Two jaws in a delivery robot close on a plastic crate and push it to the middle of a tray. This part is the face that touches the crate.

- It covers a jaw plate 300 mm long and 48 mm high, which has four M3 threads at mid-height, 45 and 135 mm either side of its middle.
- The jaw presses with 130 N, at most 200 N. The crate may slide along the face as it straightens.
- With the jaws open, a crate that stands off centre passes 11 mm from the plate.
- It must not mark the crates, and is wiped with disinfectant.
- It must be replaceable, as it will wear.
- 60 a year.

The crate has to slide and straighten itself, so the face should be slippery and softer than metal. Acetal does both, takes wiping with alcohol or quaternary ammonium, and can be laser cut from flat sheet. Chlorine bleach and peracetic acid attack it: where they are used, the pad must be wiped with water afterwards, and changed once its face turns chalky.

The pad covers the whole plate, 300 x 48 mm, with 6 mm corners. A long face turns a crooked crate straight, where a short one would let it pivot. At 4 mm thick it leaves 7 mm for an off-centre crate to pass.

Four M3 countersunk screws hold it, so a worn pad comes off from the front. Their heads lie 0.5 mm below the face: that much can wear away before steel touches a crate. About 1.8 mm of acetal stays under each countersink to take the clamping.

The part in CadQuery (millimetres):

```python
"""Jaw pad."""

import cadquery as cq

CLEAR = {3: 3.4, 4: 4.5, 5: 5.5, 6: 6.6, 8: 9, 12: 13}
PAD_T = 4
PAD_Y = (-150, 150)
PAD_Z = (492, 540)
PAD_BOLTS, PAD_SINK = [(y, sum(PAD_Z) / 2) for y in (-135, -45, 45, 135)], 0.5


def sunk(body, points, d, below=0):
    """Countersunk holes for ISO 10642 heads that lie flush, or so far below the face."""
    top = 1.12 * d + 0.05 + below
    return (
        body.faces(">Z")
        .workplane(origin=(0, 0, 0))
        .pushPoints(points)
        .cskHole(CLEAR[d], 2 * top, 90)
    )


pad = (
    cq.Workplane("XY")
    .box(PAD_Y[1] - PAD_Y[0], PAD_Z[1] - PAD_Z[0], PAD_T, centered=(True, True, False))
    .edges("|Z")
    .fillet(6)
)
pad = sunk(pad, [(y - sum(PAD_Y) / 2, 0) for y, _ in PAD_BOLTS], 3, PAD_SINK)

result = pad
```
